- Carries a robot arm on the frame of a garden robot. Datum: the arm's vertical axis; x lengthwise, y across.
- Below: two 20 mm wide rails along y, centred on x = -85 and 20, with M4 screws at y = ±128.
- On top, all with M5 threads in their lower ends: the arm's foot, 80 across, four on a 48 mm circle at 45 degrees; posts at (25, ±76) and (-66, 49); sloping stays at (-26, ±110).
- These are fitted before the plate goes onto the rails.
- Bundles of leads with their plugs come up on both sides of the foot.
- Room: x from -97 to 42, y within ±145.
- Load: 32 N m of tilt in any direction and 65 N down.
- Two needed yearly.

Everything here is a flat pattern of holes, so the plate is laser cut from 6 mm sheet, 130 x 276 mm. It covers both rails and stays clear of the frame on either side.

Some of the M5 screws come out right over a rail: two of the posts' and two of the foot's. All nine are therefore countersunk from below, and the plate lies flat. The 6 mm thickness takes the 11 mm countersinks and leaves metal under the heads.

Two 52 x 44 mm windows with 8 mm corners pass the leads. They end at the rail's edge, so no lead is pinched. They also make the weakest section: across a window and a post's hole about 67 mm of plate is left. If the full 32 N m crossed there, the stress would be 32,000 / (67 x 6² / 6) = 80 MPa. 5052-H32 yields at about 190.

CAD program (build123d, mm):

```python
"""Arm plate."""

import math
from build123d import *

RAIL = 20
HALF = RAIL / 2
MITRE_SHIFT = 8
LOW_Z, HIGH_Z = 162, 246  # middles of the lower and the upper rails
POST_X = 52
CROSS_X = (-140, -85, 20)
LOW_TOP = LOW_Z + HALF
ARM_SHEET = 6
PLATE_TOP = LOW_TOP + ARM_SHEET
STAY_Y, STAY_RUN = 110, HIGH_Z + MITRE_SHIFT - PLATE_TOP
ARM_PLATE_X, ARM_PLATE_HALF, ARM_PLATE_BOLT_Y = (-95, 35), 138, 128
RING_POSTS = [(25, -76), (25, 76), (-66, 49)]
BASE_CIRCLE = 48
Z = Vector(0, 0, 1)
CUT = Mode.SUBTRACT
CLEAR = {2: 2.4, 2.5: 2.9, 3: 3.4, 4: 4.5, 5: 5.5, 6: 6.6}
SIDES = (-1, 1)


def both(half, middle=0):
    return middle - half, middle + half


def polar(r, angle):
    return r * math.cos(math.radians(angle)), r * math.sin(math.radians(angle))


def circle_of(d, count, z, first=0):
    return [(*polar(d / 2, first + 360 * k / count), z) for k in range(count)]


def facing(point, way, across=None):
    """The place at a point whose z runs along way."""
    return Plane(Vector(point), x_dir=across, z_dir=Vector(way)).location


def holes(d, starts, way, depth, sink=0, point=False, ream=False):
    """Plain holes; sink is the countersink's diameter."""
    return [dict(at=Vector(p), way=Vector(way), d=d, depth=depth, sink=sink, point=point, ream=ream, tap=0) for p in starts]


def sunk(d, starts, way, depth):
    """Clearance holes for countersunk screws."""
    return holes(CLEAR[d], starts, way, depth, sink=round(2.24 * d + 0.05, 1))


def drill(table):
    """Cuts a table of holes."""
    tools = []
    for h in table:
        r, depth = h["d"] / 2, h["depth"]
        mouth = (h["tap"] or h["d"]) / 2
        profile = [(0, 0), (h["sink"] / 2, 0), (mouth, h["sink"] / 2 - mouth)] if h["sink"] else [(0, 0), (mouth, 0)]
        if h["tap"] and h["point"]:
            profile += [(mouth, h["tap_depth"]), (r, h["tap_depth"]), (r, depth)]
        else:
            profile += [(mouth, depth)]
        profile += [(0, depth + h["point"] * r / math.tan(math.radians(59)))]
        section = Face(Wire.make_polygon([(a, 0, b) for a, b in profile]))
        tools.append(Solid.revolve(section, 360, Axis.Z).moved(facing(h["at"], h["way"])))
    add(tools, mode=CUT)


ARM_PLATE_BOLTS = [(x, s * ARM_PLATE_BOLT_Y) for x in CROSS_X[1:] for s in SIDES]
STAY_BOLTS, BASE_BOLTS = [(POST_X - HALF - STAY_RUN + MITRE_SHIFT, y) for y in both(STAY_Y)], [p[:2] for p in circle_of(BASE_CIRCLE, 4, 0, 45)]
ARM_PLATE_HOLES = sunk(5, [(*p, 0) for p in RING_POSTS + STAY_BOLTS + BASE_BOLTS], Z, ARM_SHEET) + holes(CLEAR[4], [(*p, 0) for p in ARM_PLATE_BOLTS], Z, ARM_SHEET)
drilled = True

with BuildPart() as plate:
    with BuildSketch():
        with Locations((sum(ARM_PLATE_X) / 2, 0)):
            RectangleRounded(ARM_PLATE_X[1] - ARM_PLATE_X[0], 2 * ARM_PLATE_HALF, 4)
        with Locations((-16, -70), (-16, 70)):  # cable ways on both sides of the arm's foot
            RectangleRounded(52, 44, 8, mode=CUT)
    extrude(amount=ARM_SHEET)
    if drilled:
        drill(ARM_PLATE_HOLES)

result = plate.part
```
